Two disc diodes in a welding gun's rectifier press from both sides on a common output conductor, which must also cool them. Zero is the diodes' centre. They are 53 mm across and 5 thick, and the copper pads outside them, which the same water cools first, have their faces at y = ±14. Four insulated clamping bolts in 10.6 mm sleeves pass at (±26, ±26) in x and z.

At x = 42 a water block seals against the end, with ports at z = ±12, O-ring seats 13 mm across and M6 screws at z = ±41. On top, at z = 68, a terminal takes M6 screws at x = −29 and −11. Below it a measuring coil, 12 mm high with an opening of 45 × 20.4, must slip over the conductor. Resin begins at x = −48, and a bus bar of the other polarity at z = −57. The weld current is 16 kA, the water 5 L/min. 200 a year.

The pads fix the gap: 28 mm less two diodes leaves 18 mm between their seats. I take a 20 mm copper plate and sink a 53.4 mm seat 1 mm deep in each face, so the diodes centre themselves.

The body is 86 × 104 mm and stays 5 mm above the bus bar. Its top narrows to a neck 36 mm wide, which the coil slips over; 36 × 20 mm carries 16 kA at 22 A/mm², which warms the copper by 2.5 K for each second of current.

Water makes two passes between the diodes, in 8 mm bores at z = ±12. They run inside the bolt rows, with 5 mm of copper to each diode seat. A cross hole behind the bolts joins them, drilled from below and closed by an M8 × 1 plug, so every way is a straight drilling. With the pads' water taking the larger share, I estimate 11 K of diode rise for each kW lost, still to be tested; the plate alone would give about 30 K.

The plate is milled, then silver-plated for its pressed contacts.

The part in OpenSCAD (millimetres):

```openscad
/*
Positive plate. The diodes' centre is at x = 24, y = 0, z = 0.

By estimate, with 5 L/min through pads and plate, the diodes run 11 K over the water for each kW that they lose,
and the shoulder beside the neck, where a thermal switch is glued on to guard them, 9 K.
*/

$fn = 96;
eps = 0.01;

NEAR = -1;
FAR = 1;
SIDES = [NEAR, FAR];
SECONDARY_Y = [14, 26];
RECTIFIER_X = [-20, 66];
PASS_Z = 12;
DIODE_X = 24;
DIODE_D = 53;
DIODE_T = 5;
DIODE_BOLTS = [for (a = SIDES, b = SIDES) [DIODE_X + a * 26, b * 26]];
DIODE_SLEEVE_D = 11;
PLUS_HALF = 10;
PLUS_H = 52;
PLUS_NECK = [-14, 22];
PLUS_TOP = 68;
PLUS_BORE = 8;
PLUS_LINK_X = -13;
BLOCK_SCREW_ROW = 41;
PLUS_PORTS = [for (s = SIDES) [0, s * PASS_Z]];
BLOCK_SCREWS = [for (s = SIDES) [0, s * BLOCK_SCREW_ROW]];
TERMINAL_SCREWS = [for (x = [-5, 13]) [x, 0]];
// diameter, pitch, tap drill
M6 = [6, 1, 5];
M8F = [8, 1, 7];

// Holes start at the origin and run along +z.
module drilled(d, depth) {
    translate([0, 0, -eps]) cylinder(d = d, h = depth + eps);
}

module tapped(thread, depth, core = undef) {
    drilled(thread[2], is_undef(core) ? depth + ceil(2.5 * thread[1]) : core);
    drilled(thread[0], depth);
}

// The arc of radius r that rounds the corner p between its neighbours a and b.
function corner(a, p, b, r) =
    let (
        back = (a - p) / norm(a - p),
        ahead = (b - p) / norm(b - p),
        half = acos(back * ahead) / 2,
        centre = p + (back + ahead) / norm(back + ahead) * r / sin(half),
        start = p + back * r / tan(half) - centre,
        from = atan2(start[1], start[0]),
        sweep = -sign(cross(back, ahead)) * (180 - 2 * half),
        steps = ceil($fn / 4)
    )
    [for (i = [0 : steps]) centre + r * [cos(from + sweep * i / steps), sin(from + sweep * i / steps)]];

// A closed outline through a list of [x, y, radius].
function rounded_line(points) =
    let (n = len(points), spots = [for (p = points) [p[0], p[1]]])
    [for (k = [0 : n - 1])
        each corner(spots[(k + n - 1) % n], spots[k], spots[(k + 1) % n], points[k][2])];

back = RECTIFIER_X[0];
front = RECTIFIER_X[1];
neck_back = PLUS_NECK[0];
neck_front = PLUS_NECK[1];
shape = [
    [back, -PLUS_H, 2], [front, -PLUS_H, 1], [front, PLUS_H, 1],
    [neck_front, PLUS_H, 4], [neck_front, PLUS_TOP, 1], [neck_back, PLUS_TOP, 1],
    [neck_back, PLUS_H, 4], [back, PLUS_H, 1]
];

module plate() {
    difference() {
        rotate([90, 0, 0])
            linear_extrude(2 * PLUS_HALF, center = true)
                polygon(rounded_line(shape));

        // centres the diode
        for (s = SIDES)
            translate([DIODE_X, s * (SECONDARY_Y[0] - DIODE_T), 0])
                rotate([-s * 90, 0, 0])
                    cylinder(r = DIODE_D / 2 + 0.2, h = DIODE_T, $fn = 192);

        for (p = DIODE_BOLTS)
            translate([p[0], -PLUS_HALF, p[1]])
                rotate([-90, 0, 0])
                    drilled(DIODE_SLEEVE_D, 2 * PLUS_HALF + eps);

        // two passes between the diodes, inside the rows of bolts
        for (p = PLUS_PORTS)
            translate([front, p[0], p[1]])
                rotate([0, -90, 0])
                    drilled(PLUS_BORE, front - PLUS_LINK_X);

        // joins them behind the bolts
        translate([PLUS_LINK_X, 0, -PLUS_H])
            tapped(M8F, 10, core = PLUS_H + PASS_Z + PLUS_BORE / 2);

        for (p = BLOCK_SCREWS)
            translate([front, p[0], p[1]])
                rotate([0, -90, 0])
                    tapped(M6, 14);

        for (p = TERMINAL_SCREWS)
            translate([p[0], p[1], PLUS_TOP])
                rotate([180, 0, 0])
                    tapped(M6, 12);
    }
}

plate();
```
